The innermost of a robot's nested shafts drives one arm's belt pulley in vacuum from an actuator far below in air. Peak torque is 21 N m, and twist makes the arm ring, so make it as stiff as the room allows. From the top face of its upper bearing, z = 0: bearings 20 x 32 x 7 sit at 0 to −7 and −32 to −39, and a magnetic-fluid seal with Ø20.1 tips lies between them and needs a magnetic path through the shaft. An M19 x 0.75 lock nut, 7 high, follows. The pulley has a Ø28 bore and seats at +28, with four M4 on Ø18 and two Ø3 pins on Ø20; on the way up, the shaft passes a Ø29 hole. Downward it runs in a Ø19 bore to a Ø18 clamp, ends at −467, and meets two set screws at −451.5. Up to 80 °C; 300 a year.

Stiffness decides this shaft, and the Ø19 bore round it limits the diameter. Nothing has to pass through it, so it is solid, with a Ø18 tail. From clamp to lock nut, 397 mm, that gives 77,000 x 10,260/397 = 2.0e6 N mm/rad; with the journal in series, about 1,800 N m/rad. At peak torque it winds up by 21/1,800 rad, or 0.7°. Strength is no concern: at most 26 MPa where the set screws' flats leave 16 mm.

17-4PH is magnetic, as the seal needs, and resists corrosion. The shaft is turned, aged, and ground on head, journal and tail.

The M19 thread is smaller than the Ø20 journal, so it slips through the seal's tips. The head is Ø27.96, which passes the Ø29 hole and centres the pulley. Two flats on the tail, 1 mm deep, take the set screws.

The model, in CadQuery:

```python
"""Inner shaft."""

import math
import cadquery as cq

FIT = 0.04
CLOSE = 0.02
NIP = 0.2  # a clamp stands so far off its seat, and bears only on what it holds
LEAD_IN, EDGE = 0.5, 0.3  # chamfers of seats and spigots; of short or thin ones, and of edges that a hand meets
RELIEF_W = 2
RELIEF_D = 0.6
PIN_D = 3
PIN_IN = 5.5
PITCH = {2.5: 0.45, 3: 0.5, 4: 0.7, 5: 0.8, 6: 1, 8: 1.25, 16: 2}


def polar(radius, angle, x=0, y=0):
    return x + radius * math.cos(math.radians(angle)), y + radius * math.sin(math.radians(angle))


def circle(diameter, count, start=0, x=0, y=0):
    """Points evenly spaced on a bolt circle."""
    return [polar(diameter / 2, start + 360 * k / count, x, y) for k in range(count)]


TOP_Z = 719
TOP_T = 12
DECK_Z = TOP_Z + TOP_T
SEAT_FLOOR = 6
ADAPTER_T = 13
ADAPTER_Z = DECK_Z + SEAT_FLOOR
FLANGE_Z = ADAPTER_Z + ADAPTER_T
DISC_SEAT = 7
BELLOWS_L = 70
WELD_NECK = 4
BELLOWS_Z = FLANGE_Z + DISC_SEAT - WELD_NECK - BELLOWS_L
COLLAR_T = 12
BELLOWS_FOOT_T = 9
COLLAR_TOP = BELLOWS_Z - WELD_NECK - BELLOWS_FOOT_T
HEAD_H = 58
HEAD_TOP = COLLAR_TOP - COLLAR_T
HEAD_Z = HEAD_TOP - HEAD_H
B6812, B6808, B6804 = (60, 78, 10), (40, 52, 7), (20, 32, 7)  # bore, outside, width
NOSE = 12  # an actuator's output face above its mounting face
OUTPUT_Z = (HEAD_Z + NOSE, 474, 337)  # triples are outer, middle and inner shaft
TAILS = (36, 26, 18)  # the shafts' lower ends
HUB_SCREW_Z = 16.5
FLAT_L, FLAT_DEPTH = 12, 1  # two on each tail, for the hub's set screws
POLE_H = 10
MAGNET_H = 5
POLE_FLOAT = 0.1
SEAL_H = 2 * POLE_H + MAGNET_H
# d, pitch, outside, high by journal; a seal shaft's thread is the smaller, and passes the pole tips and their fluid untouched
LOCK_NUTS = {60: (58, 1.5, 74, 8), 40: (38, 1, 48, 7), 20: (19, 0.75, 28, 7), 12: (12, 1, 22, 5.4)}
RETAINER_H = 7
HUB_L = 24
LINK_Z = (801, 821)
HUB_SPIGOT_H = 2
SHAFT_HEADS = (48, 28)
SHAFT_BOLTS = (circle(41, 6), circle(18, 4, 45))
SHAFT_PINS = (circle(41, 2, 30), circle(20, 2))  # spring pins drive their pulleys
PULLEY_SEAT = 12  # the shaft heads' tops above their link's underside
SEAL_TOP = (LINK_Z[0] - HUB_L - 1, LINK_Z[0] + HUB_SPIGOT_H - RETAINER_H - 1, LINK_Z[0] + PULLEY_SEAT - RETAINER_H - 1)  # top of each upper bearing
SEAL_BEARINGS = (B6812, B6808, B6804)
HOUSING_SPIGOT = 8
HOUSING_Z = HEAD_TOP - HOUSING_SPIGOT
POLE_Z = [top - width - SEAL_H - play for top, (_, _, width), play in zip(SEAL_TOP, SEAL_BEARINGS, (POLE_FLOAT, 0, 0))]
SEAL_BOTTOM = (HOUSING_Z, POLE_Z[1] - B6808[2], POLE_Z[2] - B6804[2])  # underside of each lower bearing


def profile(*points):
    """Half the section of a turned piece, from diameters and heights; a third number chamfers that corner."""
    tips, line = [cq.Vector(d / 2, z) for d, z, *_ in points], []
    for point, before, tip, after in zip(points, tips[-1:] + tips, tips, tips[1:] + tips):
        line += [tip + (other - tip).normalized() * point[2] for other in (before, after)] if point[2:] else [tip]
    return cq.Workplane("XZ").polyline(line).close()


def shoulders(bearing):
    """Diameters of a shaft's and a housing's shoulder that each touch one ring only."""
    bore, outside, _ = bearing
    step = round((outside - bore) * 0.28)
    return bore + step, outside - step


SHAFT_TOPS = [top - z for top, z in zip((LINK_Z[0] + HUB_SPIGOT_H - NIP, LINK_Z[0] + PULLEY_SEAT, LINK_Z[1] + PULLEY_SEAT), SEAL_TOP)]  # above their shoulders


def nut_thread(k):
    """A shaft's lock nut thread, and the neck in which it runs out: diameter, start, end, neck, neck's end."""
    d, pitch, _, high = LOCK_NUTS[SEAL_BEARINGS[k][0]]
    seat = SEAL_BOTTOM[k] - SEAL_TOP[k]
    return d, seat - high - 1, seat - 2.5, d - 1.6 * pitch, seat + 0.5


def shaft_side(k):
    """A shaft's outside from its tail to its shoulder at z = 0: tail, lock nut thread, neck, journal."""
    thread, thread_start, thread_end, neck, neck_end = nut_thread(k)
    tail, end, journal, shoulder = TAILS[k] - CLOSE, OUTPUT_Z[k] + 1 - SEAL_TOP[k], SEAL_BEARINGS[k][0], shoulders(SEAL_BEARINGS[k])[0]
    return [(tail - 1, end), (tail, end + 1), (tail, thread_start), (max(thread - 2, tail), thread_start), (thread, thread_start + 1), (thread, thread_end),
            (neck, thread_end), (neck, neck_end), (journal, neck_end, LEAD_IN),
            (journal, -RELIEF_W), (journal - RELIEF_D, -RELIEF_W), (journal - RELIEF_D, 0), (shoulder, 0), (shoulder, 1)]


def flat_level(k):
    return OUTPUT_Z[k] + HUB_SCREW_Z - SEAL_TOP[k]


def tail_flats(k):
    return (
        cq.Workplane(origin=(0, 0, flat_level(k)))
        .rarray(TAILS[k], 1, 2, 1)
        .box(2 * FLAT_DEPTH, TAILS[k], FLAT_L)
    )


top, head, side = SHAFT_TOPS[2], SHAFT_HEADS[1] - FIT, list(dict.fromkeys(shaft_side(2)))
part = (
    profile((0, side[0][1]), *side, (head, 1, EDGE), (head, top, LEAD_IN), (0, top))
    .revolve(360, (0, 0, 0), (0, 1, 0))
)
# Blind tapped holes, drilled three pitches deeper than the thread.
part = (
    part.faces(">Z").workplane()
    .pushPoints(SHAFT_BOLTS[1]).hole(4, 8)
    .pushPoints(SHAFT_BOLTS[1]).hole(4 - PITCH[4], 8 + 3 * PITCH[4])
    .pushPoints(SHAFT_PINS[1]).hole(PIN_D, PIN_IN)
)

result = part.cut(tail_flats(2))
```
